To tilt a walking robot's middle leg, a rod pulls on a lever below the leg. That lever is the part wanted here, two to a robot and 20 a year. Measure from the hip pin, x outwards along the leg. The leg is a copper tube 6.35 mm in diameter, level with the pin, with 2.9 mm holes in its lower wall at x 22 and 32.

The rod's connector turns on a 2.48 mm stem, parallel to the hip pin, at x 20 and 16.5 mm below it. Between its shoulder and its retainer it leaves 2.1 mm. The rod runs beside the lever, 4.85 mm from the middle of its thickness, and pulls inwards, nearly level, with 30 N in walking and up to 63 N if the foot is blocked. Use is indoors.

The connector leaves 2.1 mm, so a 2 mm plate turns freely with 0.05 mm on each face. Copper sheet solders straight to the copper tube, and a laser cuts the outline.

Two tabs, 2 mm wide and 1.5 mm high, enter the holes in the tube. Their 2 × 2 mm section measures 2.83 mm across corners, a close fit in 2.9 mm, so the horn needs no jig for soldering. The top edge is 19.5 mm long. The 63 N pull acts 13.3 mm below it, giving 840 N mm, and over a 19.5 × 2 mm seam that is about 7 MPa. As the rod runs 4.85 mm to one side, it also twists the seam with 306 N mm, which is about 12 MPa in shear (3 × 306 / (19.5 × 2²)). Soft solder can bear both for a moment.

From this edge the plate narrows to a 3.5 mm radius round the stem, leaving 2.2 mm of metal. The 2.55 mm hole is drilled and reamed, because a laser-cut edge makes a poor bearing.

CAD program (CadQuery, mm):

```python
"""Leg horn. Drawn flat, y up. Two tabs locate it in the tube."""

import math

import cadquery as cq

TUBE_D = 6.35
LEG_HORN_T, LEG_HORN_OUT, LEG_HORN_DOWN, LEG_HORN_R, LEG_HORN_L = 2, 20, 16.5, 3.5, 19.5
HORN_TABS = (22, 32)
HORN_TAB_W = 2
HORN_TAB_H = 1.5
STEM_HOLE = 2.55

root, top = LEG_HORN_OUT - LEG_HORN_R, -TUBE_D / 2


def tip(angle):
    a = math.radians(angle)
    return (LEG_HORN_OUT + LEG_HORN_R * math.cos(a), -LEG_HORN_DOWN + LEG_HORN_R * math.sin(a))


horn = (
    cq.Workplane("XY")
    .moveTo(root, top)
    .lineTo(root, -LEG_HORN_DOWN)
    .threePointArc(tip(247.5), tip(315))
    .lineTo(root + LEG_HORN_L, top - LEG_HORN_T)
    .lineTo(root + LEG_HORN_L, top)
    .close()
    .moveTo(LEG_HORN_OUT, -LEG_HORN_DOWN)
    .circle(STEM_HOLE / 2)
    .extrude(LEG_HORN_T)
)
tabs = (
    cq.Workplane("XY")
    .pushPoints([(x, top) for x in HORN_TABS])
    .rect(HORN_TAB_W, 2 * HORN_TAB_H)
    .extrude(LEG_HORN_T)
)

result = horn.union(tabs)
```
